A conductor round a drone's central well takes current from one inlet and shares it among six motors: 155 A in loaded hover, 450 A for moments. It sits on six insulating pillars with M4 studs, at radius 155 mm and bearings 0, 60 … 300°. Eight lugs or fuses with M5 screws connect to it. Each is 171 mm out along its bearing and offset sideways, positive anticlockwise: +50 mm at 0, 120, 180 and 300°, −50 mm at 60 and 240°, and +15 mm at 90° (the inlet) and at 270° (a small outlet). It must stay between radii 139 and 192 mm, with other conductors 10 mm above and below. Damp air; 100 a year.

Cables to six motors would mean a stack of joints at the inlet, so one flat copper ring does the sharing. It is laser-cut from 1.9 mm sheet.

From the inlet the current splits both ways, about 78 A each in hover. The band runs from radius 149 to 161 mm: 12 × 1.9 = 22.8 mm², or 3.4 A/mm². The 4.5 mm pillar holes leave 14 mm², and there it is 5.5 A/mm² over a few millimetres. The peak is three times as high, but short.

Eight tabs, 16 mm wide, reach out to the connection points. Each has a 6.35 mm hole for an M5 clinch nut, because the sheet is too thin for a good thread and nobody can hold a loose nut between stacked conductors. The tabs' corners end at a radius of about 188 mm, inside the limit.

The model, in CadQuery:

```python
"""Bus ring."""

import math
import cadquery as cq

ARMS = 6
CLEAR = {2.5: 2.9, 3: 3.4, 4: 4.5, 5: 5.5, 6: 6.4}
POST_R = 155
BUS_R = (149, 161)
BUS_T = 1.9
BUS_TAB = (34, 16)
LUG_X, PLUS_Y, END_TAB_Y, TAB_END, CLINCH_HOLE = 171, 50, 15, 9, 6.35  # the leads' lugs are screwed to M5 clinch nuts in the rings' tabs; a fuse clears the minus ring however it is turned


def polar(r, angle):
    return r * math.cos(math.radians(angle)), r * math.sin(math.radians(angle))


def nose_side(k):
    """+1 or -1: on which side of a slanted arm the nose or tail lies."""
    return {1: 1, 2: -1, 4: 1, 5: -1}.get(k, 0)


def pack_side(k):
    """+1 or -1: on which side of an arm a pack's leads come up."""
    return nose_side(k) or -1


WELL_POSTS = [polar(POST_R, 360 / ARMS * k) for k in range(ARMS)]


def tab(bearing, y):
    """A lug's screw, seen from above; x points the way that its lead leaves."""
    return cq.Location((0, 0, 0), (0, 0, 1), bearing) * cq.Location((LUG_X, y, 0))


ARM_TABS = [tab(360 / ARMS * k, -PLUS_Y * pack_side(k)) for k in range(ARMS)]
LINK_TABS = [tab(90, END_TAB_Y)]
BOARD_TABS = [tab(270, END_TAB_Y)]
TABS = ARM_TABS + LINK_TABS + BOARD_TABS

tab_plate = (
    cq.Workplane("XY")
    .box(*BUS_TAB, BUS_T, centered=(True, True, False))
    .edges("|Z")
    .fillet(3)
    .translate((TAB_END - BUS_TAB[0] / 2, 0, 0))
)

ring = cq.Workplane("XY").circle(BUS_R[1]).extrude(BUS_T)
for at in TABS:
    ring = ring.union(cq.Workplane(obj=tab_plate.val().moved(at)))

bore = cq.Workplane("XY").circle(BUS_R[0]).extrude(BUS_T)
clinch_holes = (
    cq.Workplane("XY")
    .pushPoints([at.toTuple()[0][:2] for at in TABS])
    .circle(CLINCH_HOLE / 2)
    .extrude(BUS_T)
)
post_holes = cq.Workplane("XY").pushPoints(WELL_POSTS).circle(CLEAR[4] / 2).extrude(BUS_T)

result = ring.cut(bore).cut(clinch_holes).cut(post_holes)
```
